Design the rubber of a double-acting air piston. It seals a 40 H8 bore in both directions at up to 10 bar, with braking peaks of about 35 bar, and keeps the piston central. The machine guides the load, so side force is small.

- It is carried by a steel disc 37 mm in diameter and 4 thick, bore 9, with three 4 mm holes at 12.5 mm radius and a 4 mm slot from the bore to one hole.
- It must also seal on the rod's 8.98 mm pilot.
- A washer clamps each face of the disc on bare steel, out to 20 mm diameter. At its bore is a 45° recess, 13 mm wide at the disc.
- Outside 21.5 mm the washer stands 1.5 mm off the disc. It is 33 mm across up to 4.5 mm from the disc, and 36 mm from 6.2 mm on.
- Greased for life, -20 to +80 °C.
- 20,000 a year.

One NBR moulding, cured onto the steel disc, does all the sealing and the guiding. The rubber runs through the disc's holes, so the two sides hold each other.

Each side has a lip 41.2 mm across when free. It is about 1.6 mm thick at its root, 1.9 mm at the sealing edge and 1.2 mm at its end face. Its free diameter is 1.2 mm over the bore, of which 0.4 mm allows for shrinkage. Air pressure spreads the lip that faces it. The mould parts at the end faces, away from the sealing edges.

Between the lips a band 39.9 mm across and 6 mm wide guides the piston. It has only 1.45 mm of rubber over the steel, so it gives little under a guided load, but it is not made for real side force.

Round the pilot, a bead on each face has a bore of 8.4 mm and grips by about 0.6 mm. It is 1.2 mm high and 12 mm wide at its root, so it fits the washer's recess. The 1 mm skin on the faces starts at 20.6 mm, which leaves the clamped steel bare.

CAD program (OpenSCAD, mm):

```openscad
// Piston seal.

$fn = 96;

EDGE = 0.4;
PILOT = 9;

CORE_D = 37;
CORE_T = 4;
KEY_HOLE_D = 4;
KEY_HOLE_R = 12.5;
KEY_HOLES = 3;

BAND_D = 39.9;
BAND_W = 6;
LIP_D = 41.2;  // 0.4 of the lips' grip is for the rubber's shrinkage
LIP_T = 1.2;
SEAL_W = 14;
SKIN_T = 1;
SKIN_D = 20.6;
RIM_D = 34;

STEM_BEAD_D = 8.4;
STEM_BEAD_H = 1.2;
STEM_BEAD_ROOT = 12;

eps = 0.01;

// Half section for a revolve about z, from (diameter, z) corners.
module section(corners) {
    polygon([for (c = corners) [c[0] / 2, c[1]]]);
}

module core_profile() {
    difference() {
        circle(d = CORE_D);
        circle(d = PILOT - 2 * eps);
        for (i = [0 : KEY_HOLES - 1])
            rotate(i * 360 / KEY_HOLES)
                translate([KEY_HOLE_R, 0])
                    circle(d = KEY_HOLE_D);
        translate([0, -KEY_HOLE_D / 2])
            square([KEY_HOLE_R, KEY_HOLE_D]);
    }
}

// Its bore fits the rod's pilot; three holes key the rubber, and a slot from one feeds the beads that seal on the pilot.
module piston_core() {
    linear_extrude(CORE_T, center = true)
        core_profile();

    // Bare faces between the beads and the skin
    linear_extrude(CORE_T + 2 * eps, center = true)
        intersection() {
            core_profile();
            difference() {
                circle(d = SKIN_D - 2 * eps);
                circle(d = STEM_BEAD_ROOT + 2 * eps);
            }
        }
}

// (diameter, z) from the core's bore over one bead, face and lip to the guide band.
face = CORE_T / 2;
skin = CORE_T / 2 + SKIN_T;
end = SEAL_W / 2;
bead = face + STEM_BEAD_H;
half = [
    [PILOT, face],
    [STEM_BEAD_D, bead - EDGE],
    [STEM_BEAD_D + EDGE, bead],
    [STEM_BEAD_ROOT - 2 * STEM_BEAD_H, bead],
    [STEM_BEAD_ROOT, face],
    [SKIN_D, face],
    [SKIN_D + SKIN_T, skin],
    [RIM_D, skin],
    [RIM_D + 2 * SKIN_T, skin + SKIN_T],
    [LIP_D - 2 * LIP_T - 1, end],
    [LIP_D - 1, end],
    [LIP_D, end - 0.8],
    [BAND_D - 0.8, BAND_W / 2 + 0.6],
    [BAND_D, BAND_W / 2]
];

difference() {
    rotate_extrude()
        section(concat(half, [for (i = [len(half) - 1 : -1 : 0]) [half[i][0], -half[i][1]]]));
    piston_core();
}
```
